Along each digit of an air-driven rehabilitation glove, clips hold a bellows above stretch cloth. This part joins one clip to the cloth.

Coordinates from the part's middle on the cloth: x across the finger, y along it, z away from the hand.

- Cloth tape, at least 23 mm wide. It may be held only within y = ±3.5, so that the rest can stretch.
- Clip foot: plate 12 (x) x 8 (y) mm, z = 2 to 3.4; stem 5 mm long in y; clip body rests at z = 4.7. It is fitted along x, after sewing, and must not slip out.
- Equal parts follow every 16 mm. Neighbours turn 0 to 50° to each other, and must bear on each other when straight.
- Loads: 11 N outward through the clip; 8 N from neighbour to neighbour when straight.
- Quantity: 540,000 a year.

Two jobs meet here: something a needle can pierce, and something that holds a hard clip. TPU does both, so one injection moulding is enough.

The flange is 21 x 16 x 1.2 mm. Its length equals the pitch, so straight neighbours butt and 8 N presses on 21 x 1.2 = 25 mm², or 0.3 MPa. When the finger curls they simply part. The flange stands out 3 mm on each side of the socket for stitching.

The socket is 15 x 12 mm and 4.7 mm high. Its T slot is 0.1 mm wider than the foot. Two lips, 1.3 mm thick, overlap the foot by 1.5 mm each. Half of 11 N at 0.75 mm bends a lip 12 mm wide to about 1.2 MPa.

The slot opens to one side only, so a single slide forms it. A catch 4 mm wide and 0.5 mm high at the opening keeps the foot in.

The part in FreeCAD (millimetres):

```python
"""Anchor. A socket on its flange. A digit's anchors lie end to end in a jig, and are bar-tacked to the flat cloth on both sides of each socket."""

import math

import FreeCAD as App
import Part
from FreeCAD import Vector

PITCH = 16  # from anchor to anchor, on the cloth; straight, the folds are all but closed
STRIP_W, STRIP_T, ANCHOR_W, ANCHOR_L, SOCKET_H = 21, 1.2, 15, 12, 4.7  # a flange to stitch through stands out on both sides of each socket
COLLAR_L = 8
FOOT_W = 12
FOOT_Z = 2
FOOT_TOP = 3.4
LIP_L = 1.5
FOOT_PLAY, CATCH_W, CATCH_H = 0.1, 4, 0.5  # the catch that keeps the foot in
DRAFT = 0.6


def rounded_rectangle(width, y_min, y_max, radius, z):
    """Wire of a rectangle with round corners, centred on x = 0, at height z."""
    x = width / 2
    r = radius
    up = Vector(0, 0, 1)
    return Part.Wire([
        Part.makeLine(Vector(x, y_min + r, z), Vector(x, y_max - r, z)),
        Part.makeCircle(r, Vector(x - r, y_max - r, z), up, 0, 90),
        Part.makeLine(Vector(x - r, y_max, z), Vector(-x + r, y_max, z)),
        Part.makeCircle(r, Vector(-x + r, y_max - r, z), up, 90, 180),
        Part.makeLine(Vector(-x, y_max - r, z), Vector(-x, y_min + r, z)),
        Part.makeCircle(r, Vector(-x + r, y_min + r, z), up, 180, 270),
        Part.makeLine(Vector(-x + r, y_min, z), Vector(x - r, y_min, z)),
        Part.makeCircle(r, Vector(x - r, y_min + r, z), up, 270, 360),
    ])


def anchor_slot(foot=COLLAR_L, middle=0):
    """T slot across the anchor, open toward +X, where the clip's foot rides over a catch."""
    seat = (FOOT_W + FOOT_PLAY) / 2
    foot_w = foot + FOOT_PLAY
    neck_w = foot - 2 * LIP_L + FOOT_PLAY
    slot = Part.makeBox(2 * ANCHOR_W, foot_w, FOOT_TOP - FOOT_Z, Vector(-seat, middle - foot_w / 2, FOOT_Z))
    neck = Part.makeBox(2 * ANCHOR_W, neck_w, SOCKET_H, Vector(-seat, middle - neck_w / 2, FOOT_Z))
    slot = slot.fuse(neck).removeSplitter()
    y = middle - CATCH_W / 2
    profile = Part.makePolygon([
        Vector(seat, y, FOOT_Z),
        Vector(ANCHOR_W / 2, y, FOOT_Z),
        Vector(seat + 0.4, y, FOOT_Z + CATCH_H),
        Vector(seat, y, FOOT_Z + CATCH_H),
        Vector(seat, y, FOOT_Z),
    ])
    catch = Part.Face(profile).extrude(Vector(0, CATCH_W, 0))
    return slot.cut(catch)


rear = PITCH / 2
front = PITCH / 2
foot = COLLAR_L
middle = 0

length = ANCHOR_L - middle + (foot - COLLAR_L) / 2
y_max = ANCHOR_L / 2
y_min = y_max - length
inset = (SOCKET_H - STRIP_T) * math.tan(math.radians(DRAFT))
socket = Part.makeLoft([
    rounded_rectangle(ANCHOR_W, y_min, y_max, 1, STRIP_T),
    rounded_rectangle(ANCHOR_W - 2 * inset, y_min + inset, y_max - inset, 1 - inset, SOCKET_H),
], True, True)
socket = socket.makeFillet(0.6, [e for e in socket.Edges if e.CenterOfMass.z > SOCKET_H - 0.01])

strip = Part.Face(rounded_rectangle(STRIP_W, -rear, front, 0.5, 0)).extrude(Vector(0, 0, STRIP_T))
anchor = socket.fuse(strip).removeSplitter()
anchor = anchor.cut(anchor_slot(foot, middle)).removeSplitter()

result = anchor
Part.show(result)
```
